Design one side of a landing leg for a camera aircraft. A leg is this piece and its mirror image, one on each flank of a 25 mm boom, joined at the toe.

Measure outward from the aircraft's centre and down from the boom's axis. Two clamps offer flat faces 14 mm to the side of the boom's centre plane. Their M3 screws lie 317 and 360 mm out, 16.5 mm above and below the axis. At the toe the two pieces meet on the centre plane, with one M3 screw 448 mm out and 283 mm down. The ground is 295 mm down.

In the worst landing one leg takes the aircraft's whole weight, 75 N, so this piece takes half. It lands on grass and grit, and weight matters. We need 1,500 a year.

The piece is tall, thin and loaded mostly in its own plane, so I cut a truss from 2.5 mm 7075 sheet by laser. It needs no form tool. Two bends of 3.3 degrees, 28 and 268 mm below the boom's axis, carry it from the clamp face to the centre plane and then upright again, so both screwed areas lie flat. 7075-T6 can crack if it is bent sharp or with raw edges, so each bend has an inside radius of 15 mm, six times the thickness, and the laser-cut edges are broken by 0.3 mm before bending. The program draws the radii and gives the edges as a note.

The bars are about 5 mm wide. With 37.5 N at the toe, the outer bar below the clamps carries about 125 N in compression (37.5 x 201 / 61, taken about the point where the lines of the inner bar and the diagonal cross). As a pinned strut 138 mm long it would buckle near 240 N. A plastic laminate with a tenth of the stiffness would fail there.

The outline narrows from 52 mm at the clamps to 14 mm at the toe, following the bending moment. A diagonal braces the top bay, and a window between the clamp screws saves weight. Sideways load at the toe is the weak direction and needs a test.

The part in build123d (millimetres):

```python
"""Left leg. Flat on the clamps, then leaning in to meet its partner at the toe."""

import math
from build123d import *

BOOM_Z = 295  # plane of the booms over the ground, so that the gimbal rolls freely when landed
TUBE_D = 25
M3_HOLE = 3.2
HOLE_RIM = 4.5  # from a screw hole to a plate's edge
CLAMP_H = 14  # from the tube's axis to the face that bears on a plate
CLAMP_SCREW = 16.5  # from the tube's axis to each screw
MOTOR_R = 500
WINDOW_R = 4
LEG_CLAMPS = (317, 360)
LEG_T = 2.5
LEG_BAR = 5
LEG_TOE = (446, 460)
LEG_KNEE, LEG_ANKLE = -28, -268  # the two bends
LEG_BEND_R = 15  # inside each bend; break the laser-cut edges by 0.3 before bending
LEG_TRUSS = (-33, -163, -252)  # heights of the truss's cross bars
LEG_FORK = 14  # from the inner bar to the diagonal
TOE_SCREW = (448, -283)
CLAMP_EDGE = CLAMP_SCREW + HOLE_RIM


def clamp_holes(stations, centre=0):
    """The two screws of each clamp on a tube that runs along x."""
    return [(x, centre + side * CLAMP_SCREW) for x in stations for side in (-1, 1)]


def rounded(corners, radius):
    """A polygon with all corners rounded."""
    turn = sum(a[0] * b[1] - a[1] * b[0] for a, b in zip(corners, [*corners[1:], corners[0]]))
    with BuildSketch(mode=Mode.PRIVATE) as shape:
        Polygon(*(corners if turn > 0 else corners[::-1]), align=None)
        fillet(shape.vertices(), radius)
    return shape.sketch


def leg_outline():
    """The truss seen from the side: x along the boom, y up."""
    inner, outer = LEG_CLAMPS[0] - HOLE_RIM, LEG_CLAMPS[1] + HOLE_RIM

    def bar(side, z):
        top, toe = ((inner, LEG_TOE[0]), (outer, LEG_TOE[1]))[side]
        return top + (toe - top) * (z + CLAMP_EDGE) / (CLAMP_EDGE - BOOM_Z) + (0.55 - 1.1 * side) * LEG_BAR, z

    top, mid, low = LEG_TRUSS
    fork = (bar(0, top)[0] + LEG_FORK, top)
    cells = ([fork, bar(1, mid), bar(1, top)], [bar(0, top), bar(0, mid), bar(1, mid), fork], [bar(0, mid), bar(0, low), bar(1, low), bar(1, mid)])
    windows = []
    for cell in cells:
        with BuildSketch() as window:
            Polygon(*cell, align=None)
            offset(amount=-LEG_BAR / 2, kind=Kind.INTERSECTION)
            fillet(window.vertices(), 1.2)
        windows.append(window.sketch)
    side = rounded([(inner, CLAMP_EDGE), (inner, -CLAMP_EDGE), (LEG_TOE[0], -BOOM_Z), (LEG_TOE[1], -BOOM_Z), (outer, -CLAMP_EDGE), (outer, CLAMP_EDGE)], HOLE_RIM)
    with BuildSketch() as truss:
        add(side)
        add(windows, mode=Mode.SUBTRACT)
        with Locations(((inner + outer) / 2, 0)):
            RectangleRounded(outer - inner - 4 * HOLE_RIM, 2 * CLAMP_SCREW - 2 * HOLE_RIM, WINDOW_R, mode=Mode.SUBTRACT)
        with Locations(*clamp_holes(LEG_CLAMPS), TOE_SCREW):
            Circle(M3_HOLE / 2, mode=Mode.SUBTRACT)
    return truss.sketch


outline = leg_outline()
shift = LEG_T * math.tan(math.atan2(CLAMP_H, LEG_KNEE - LEG_ANKLE) / 2)
face = [(CLAMP_H, BOOM_Z), (CLAMP_H, LEG_KNEE), (0, LEG_ANKLE), (0, -2 * BOOM_Z)]
with BuildPart() as leg:
    with BuildSketch(Plane.YZ) as sheet:
        Polygon(*face, *[(y + LEG_T, z - shift) for y, z in face[::-1]], align=None)
        for inside, radius in ((True, LEG_BEND_R), (False, LEG_BEND_R + LEG_T)):
            bends = [corner for corner in sheet.vertices() if LEG_ANKLE - 1 < corner.Y < LEG_KNEE + 1]
            fillet([corner for corner in bends if (LEG_T / 2 < corner.X < CLAMP_H + LEG_T / 2) == inside], radius)
    extrude(amount=MOTOR_R, dir=(1, 0, 0))
    with BuildSketch(Plane.XZ):
        add(outline)
    extrude(amount=TUBE_D, both=True, mode=Mode.INTERSECT)

result = leg.part
```
